- Job: carries the push and pull of a robot's crank to the tail of its forearm.
- Datum: centre and middle plane of the lower eye. The upper eye's centre is 1,200 mm along, and its middle plane is 30 mm to one side.
- Each eye turns in a fork whose faces stand 39 and 37 mm from the eye's middle plane.
- The controller lets the link fold to 25 degrees from the crank, and a stop lies a degree beyond. On that stop the root of the robot's lower arm, 205 mm in radius, lies beside the link in the same plane: its centre is 475 mm along and 211 mm off the line between the eyes.
- Each eye holds two 30211 taper roller bearings (55 x 100 x 22.75 mm), back to back, and outside them two 70 x 100 x 6 mm seals.
- A ring with a 2 mm collar sits between the inner rings. Each bearing cage needs 4 mm beside that collar.
- Load: 68 kN either way, from 15 kN m of peak torque on a 220 mm lever.
- The bearings are greased in place, with the fork's lugs on both sides.
- Cardboard dust. 100 a year.

At 68 kN and 100 pieces a year, a sand casting in ductile iron gives both eyes and the sideways step in one piece, without welds in the load path.

Each eye is 70 mm wide: half a 10 mm rib, one bearing, one seal and a little room on each side. The rib leaves both cages their 4 mm. The cups' bores are 99.96 mm, a 0.04 mm press fit, with about 19 mm of iron round them.

The bar is 44 mm thick and steps over by 30 mm along a slanted line near its middle. It is bowed by about 59 mm there, away from the lower arm's root. The load then bends it by 68 kN × 59 mm over about 82,000 mm³, 49 MPa, plus 20 MPa of direct stress. The step adds some sideways bending, and the iron yields at 320 MPa. Pockets take weight out of both halves.

An M6 nipple hole enters each eye from the link's end, between the fork's lugs, and leads to the rib between the bearings.

The model, in CadQuery:

```python
"""Push link. The lower eye's axis runs through x = 0, z = 0, and its middle plane, the brief's datum, is y = -75; the upper eye's is y = -45."""

import math
import cadquery as cq


class Hub(tuple):
    """A circle (x, z, radius) that an outline wraps. Its other rows are corners: (x, z, radius)."""


ARM_LENGTH = 1200
SIDES = -1, 1
DRAFT = 1.2
NIP = 0.04
LEAD = 1                            # lead-in chamfer of a bore
LOWER_EYE_Y, UPPER_EYE_Y = -75, -45
EYE_HALF = 35
LINK_PARTING, LINK_HALF = -57, 22
LINK_OUTLINE = [Hub((0, 0, 72)), (40, -88, 60), (620, -118, 1500), Hub((ARM_LENGTH, 0, 73)), (630, -4, 600), (300, -2, 900), (150, 24, 200)]
LINK_JOGGLE, LINK_JOGGLE_RUN, LINK_JOGGLE_SLANT = 622, 55, 45
LINK_SCOOP, LINK_SCOOP_DEPTH, LINK_SCOOP_RAMP = (125, 280), 4, 22  # in the near face, where the crank's lug passes as the link folds
LINK_LOWER_POCKET = [Hub((340, -60, 27)), Hub((625, -63, 29))]
LINK_UPPER_POCKET = [(735, -18, 14), (795, -88, 14), (1062, -62, 14), (1062, 46, 18)]
LINK_HOLES, LINK_HOLE_D, LINK_WEB = [(957, 3), (1005, 5)], 11, 14
LINK_BEARING_D = 100
EYE_RIB = 10  # between the cups; it leaves each cage the catalogue's 4 beside the ring's collar
EYE_SEAT = [(LINK_BEARING_D - NIP, EYE_HALF - EYE_RIB / 2), (88, EYE_HALF)]
GREASE_NIPPLE_D, GREASE_NIPPLE_PITCH = 6, 1  # thread, major diameter
NIPPLE_R = 73  # in each eye's rim between the fork's lugs
NIPPLE_STEPS = [  # (diameter, depth); a blind thread is drilled three pitches deeper
    (GREASE_NIPPLE_D, 8),
    (GREASE_NIPPLE_D - GREASE_NIPPLE_PITCH, 8 + 3 * GREASE_NIPPLE_PITCH),
    (3, NIPPLE_R - EYE_SEAT[1][0] / 2 + 0.5),
]
EYES = [(0, LOWER_EYE_Y), (ARM_LENGTH, UPPER_EYE_Y)]


def outline(rows, y):
    """A side outline at y from corners and hubs, counter-clockwise, joined by tangents."""
    radii = [row[2] if isinstance(row, Hub) else 0 for row in rows]
    ways = []
    for k, a in enumerate(rows):
        b, rise = rows[(k + 1) % len(rows)], radii[k] - radii[(k + 1) % len(rows)]
        ways.append(math.atan2(b[1] - a[1], b[0] - a[0]) + math.asin(rise / math.dist(a[:2], b[:2])))
    arcs = []
    for k, (x, z, r) in enumerate(rows):
        turn = (ways[k] - ways[k - 1]) % math.tau
        corner = not isinstance(rows[k], Hub)
        if corner and turn > math.pi:
            turn, r = turn - math.tau, -r
        normals = [(math.sin(a), -math.cos(a)) for a in (ways[k - 1] + turn * f for f in (0, 0.5, 1))]
        if corner:
            x -= normals[1][0] * r / math.cos(turn / 2)
            z -= normals[1][1] * r / math.cos(turn / 2)
        arcs.append([(x + u * r, z + v * r) for u, v in normals])
    profile = cq.Workplane("XZ", origin=(0, y, 0)).moveTo(*arcs[-1][2])
    for start, middle, end in arcs:
        profile = profile.lineTo(*start).threePointArc(middle, end)
    return profile.close()


def link_body():
    """A bowed bar that steps sideways along a slanted line, with a recess in the lower half's near face and one in each face of the upper half."""
    run = LINK_JOGGLE_RUN * math.cos(math.radians(LINK_JOGGLE_SLANT))
    line = [(-900, LOWER_EYE_Y), (0, LOWER_EYE_Y), (run, UPPER_EYE_Y), (900, UPPER_EYE_Y)]
    band = (
        cq.Workplane("XY")
        .polyline([(x, y - LINK_HALF) for x, y in line] + [(x - 14 * (abs(x) < 100), y + LINK_HALF) for x, y in line[::-1]])
        .close()
        .extrude(900, both=True)
        .rotate((0, 0, 0), (0, 1, 0), -LINK_JOGGLE_SLANT)
        .translate((LINK_JOGGLE, 0, 0))
    )
    link = (
        outline(LINK_OUTLINE, LINK_PARTING).extrude(LINK_PARTING + 110, taper=DRAFT)
        .union(outline(LINK_OUTLINE, LINK_PARTING).extrude(LINK_PARTING + 10, taper=DRAFT))
        .intersect(band)
        .edges("|(1, 0, -1)").fillet(25)
    )
    for x, y in EYES:
        for side in SIDES:
            height = EYE_HALF + side * (y - LINK_PARTING)
            link = link.union(
                cq.Workplane("XZ", origin=(x, LINK_PARTING, 0)).circle(138 / 2).extrude(-side * height, taper=DRAFT)
            )

    half = (LINK_SCOOP[1] - LINK_SCOOP[0]) / 2
    top, bottom = half - LINK_SCOOP_RAMP, half + LINK_SCOOP_RAMP
    scoop = (
        cq.Sketch()
        .polygon([(top, LINK_SCOOP_DEPTH), (-top, LINK_SCOOP_DEPTH), (-bottom, -LINK_SCOOP_DEPTH), (bottom, -LINK_SCOOP_DEPTH), (top, LINK_SCOOP_DEPTH)])
        .vertices(">Y").fillet(80)
    )
    link = link.cut(
        cq.Workplane("XY", origin=(sum(LINK_SCOOP) / 2, LOWER_EYE_Y - LINK_HALF, 0)).placeSketch(scoop).extrude(150, both=True)
    )

    lower_near = LOWER_EYE_Y - LINK_HALF - 1
    upper_near, upper_far = UPPER_EYE_Y - LINK_HALF - 1, UPPER_EYE_Y + LINK_HALF + 1
    return (
        link
        .cut(outline(LINK_LOWER_POCKET, lower_near).extrude(lower_near + 70, taper=6).faces(">Y").edges().fillet(8))
        .cut(outline(LINK_UPPER_POCKET, upper_near).extrude(upper_near + 59, taper=6).faces(">Y").edges().fillet(5))
        .cut(outline(LINK_UPPER_POCKET, upper_far).extrude(upper_far + 45, taper=6).faces("<Y").edges().fillet(5))
    )


link = link_body()

# bearing seats, one from each face of an eye, with their lead-ins
(seat_d, seat_depth), (rib_d, _) = EYE_SEAT
half_seat = [
    (0, EYE_HALF),
    (seat_d / 2 + LEAD, EYE_HALF),
    (seat_d / 2, EYE_HALF - LEAD),
    (seat_d / 2, EYE_HALF - seat_depth),
    (rib_d / 2, EYE_HALF - seat_depth),
]
for x, y in EYES:
    link = link.cut(
        cq.Workplane("XY", origin=(x, y, 0))
        .polyline([(r, -h) for r, h in half_seat] + half_seat[::-1])
        .close()
        .revolve(360, (0, 0, 0), (0, 1, 0))
    )

link = link.cut(
    cq.Workplane("XZ", origin=(0, UPPER_EYE_Y - LINK_WEB, 0))
    .pushPoints(LINK_HOLES)
    .circle(LINK_HOLE_D / 2)
    .extrude(-(LINK_WEB + 0.5))
)

for (x, y), side in zip(EYES, SIDES):
    for d, depth in NIPPLE_STEPS:
        link = link.cut(
            cq.Workplane("YZ", origin=(x + side * NIPPLE_R, y, 0)).circle(d / 2).extrude(-side * depth)
        )

result = link
```
